A tractor carries a 750 kg orchard machine on three links. The upper link's pin passes through a pair of these lugs at the top of a welded mast.

Measured from the pin's centre, with the mast stood upright (on the machine it leans 5° forward):
- The pin is 19 mm; the link's eye works in a 52 mm gap between the two lugs.
- A sloping mast plate butts against each lug's outer face. Its end reaches from 36 mm ahead to 58 mm behind, and from 22 to 48 mm below.
- A 12 mm tie plate, 32 mm high, joins the inner faces. Its near face is 46 mm away, toward the rear and 38° below level.
- For carrying the machine over rough ground, allow 16 kN forward on each lug.
- It lives outdoors, in mud and rain.
- 100 are needed a year.

The lug has to spread a pin load into the end of a sloping plate, so I make it a flat piece of 12 mm S355, laser cut and welded in. On a 19 mm pin, 16 kN gives 16,000 / (19 × 12) = 70 MPa of bearing pressure. The pull is forward, so I leave 26 mm of metal ahead of the hole, which shears at 16,000 / (2 × 26 × 12) = 26 MPa.

The lower edge runs 4 mm below the mast plate's end to give the weld a ledge. The rear edge slopes from 104 mm deep at the bottom to 77 mm at the top, which covers the tie and drops metal where the load is small. The 19.3 mm hole is drilled through both lugs after welding, so that they line up.

CAD program (OpenSCAD, mm):

```openscad
// Mast lug. x runs to the rear and y up the mast; the pin's centre is not the origin but lies at MAST_PIN.

$fn = 96;

TOP_HOLE_D = 19.3;
MAST_LUG_T = 12;
MAST_LAP = 30;
MAST_NECK = 342;
MAST_TOP = 393;
MAST_PIN = [36, 364];
NECK_W = 94;
TOP_W = 77;

low = MAST_NECK - MAST_LAP;
low_w = NECK_W + MAST_LAP * (NECK_W - TOP_W) / (MAST_TOP - MAST_NECK);
eps = 0.01;

difference() {
    linear_extrude(MAST_LUG_T)
        polygon([[0, low], [low_w, low], [TOP_W, MAST_TOP], [0, MAST_TOP]]);
    translate([MAST_PIN[0], MAST_PIN[1], -eps])
        cylinder(d = TOP_HOLE_D, h = MAST_LUG_T + 2 * eps);
}
```
